A drawer's gear motor sits on a folded bracket, and its pinion meshes upward with a rack of module 1 and 20 degrees pressure angle. The height of the bracket above its shelf sets the backlash, and it has to be adjusted on each drawer at assembly. The bracket's foot has a flat 56 mm long and 20 mm wide, with a nominal gap of 1 mm beneath. Two M4 screws cross that gap, 42 mm apart and 9 mm from the foot's free edge; the other long edge ends at the bend. A notch 24 mm wide runs through the middle of the foot, and in it the gearbox hangs 1.5 mm above the level of the foot's underside. Design what goes in the gap, for 300 drawers a year.

Adjustment should not mean taking the motor off. So both screw slots are 4.5 mm wide and open toward the bend. With the screws only loosened, the piece slides in from the free edge, and a thicker or thinner one can take its place.

Ordinary sheet around the nominal 1 mm comes in 0.8, 1 and 1.2 mm. Moving the pinion by such a step of 0.2 mm changes the backlash by 2 × 0.2 × tan 20° = 0.15 mm, which is fine enough for a drawer. Steel keeps its thickness under tight screws, where plastic would creep and let the mesh drift.

The outline is the flat of the foot, 56 by 20 mm, so the bracket cannot rock. It can run straight across beneath the gearbox, which hangs clear of it. Behind the slots 6.75 mm of metal joins the two ends, and that makes it one piece to handle. It is laser cut, tumbled so that no burr adds to the thickness, and zinc plated.

The part in CadQuery (millimetres):

```python
"""Motor shim. Slides in under the motor's bracket; a thicker or thinner one sets the pinion's mesh.

y = 0 is the bracket's upright face against the motor, 22 mm from the foot's free edge; z = 0 is the shelf.
"""

import cadquery as cq

BRACKET_T = 2
BRACKET_FOOT = 20
SHIM_T = 1
MOTOR_D = 37
MOTOR_FOOT_HOLES = [(-21, 13), (21, 13)]
CLEAR = {3: 3.4, 4: 4.5, 5: 5.5, 6: 6.6, 8: 9}  # clearance holes

MOTOR_BRACKET_L = MOTOR_D + 19

shim = (
    cq.Workplane("XY")
    .box(MOTOR_BRACKET_L, BRACKET_FOOT, SHIM_T, centered=(True, False, False))
    .translate((0, BRACKET_T, 0))
    .pushPoints([(x, y / 2) for x, y in MOTOR_FOOT_HOLES])
    .slot2D(MOTOR_FOOT_HOLES[0][1] + CLEAR[4], CLEAR[4], angle=90)
    .cutBlind(SHIM_T)
)

result = shim
```
